A 385 g transformer is held to a steel panel, and earthed through it, by this part alone. The core offers a flat edge 47.6 mm long and 16 mm wide, made of two steel pieces that meet 14.3 mm to one side of its centre, and both pieces must be held and earthed; from the same centre, the panel has holes for two No. 8 sheet-metal screws at ±30.15 mm along the edge, and there is 80 mm of room in that direction. Wires pushed onto the transformer load it with 80 N parallel to the panel, across the line of the screws and 44 mm above the panel, in either direction; the air is damp at times, and 200,000 are made a year.

A flat plate is the least metal that does this: DC01 steel, 1 mm thick, stamped in one progressive die and nickel-plated against damp. It is 71.4 mm long with round ends, which leaves 3 mm of steel outside each 5 mm screw hole.

Two 8 mm holes at ±18 mm take plug welds. One lands on each piece of the core, so both are held and earthed. There are also two 3.2 mm holes at 15.9 mm centres.

The width of 20 mm sets the hold against tipping. 80 N x 44 mm over 9.7 mm, from the screws to the bearing edge, is 363 N, or 181 N a screw. Between weld and screw head, about 4 mm, the plate then bends at roughly 220 MPa over its full width, and more close to the weld. It may yield there, so the push has to be tested.

The model, in CadQuery:

```python
"""Foot. A flat stamping, whose upper edge the die rolls.

It is drawn upside down: the upper face lies on the panel, and the core is welded to the face at z = 0.
"""

import cadquery as cq

FOOT_L, FOOT_W, FOOT_T, FOOT_R = 71.4, 20, 1, 0.3
MOUNT_D, MOUNT_PITCH = 5, 60.3        # for two No. 8 sheet-metal screws
PILOT_D, PILOT_PITCH = 3.2, 15.9
WELD_D, WELD_PITCH = 8, 36            # two plug welds, each in a pierced hole

foot = (
    cq.Workplane("XY")
    .slot2D(FOOT_L, FOOT_W)
    .extrude(FOOT_T)
    .faces(">Z").edges().fillet(FOOT_R)
)
for diameter, pitch in (MOUNT_D, MOUNT_PITCH), (WELD_D, WELD_PITCH), (PILOT_D, PILOT_PITCH):
    foot = foot.faces(">Z").workplane().rarray(pitch, 1, 2, 1).hole(diameter)

result = foot
```
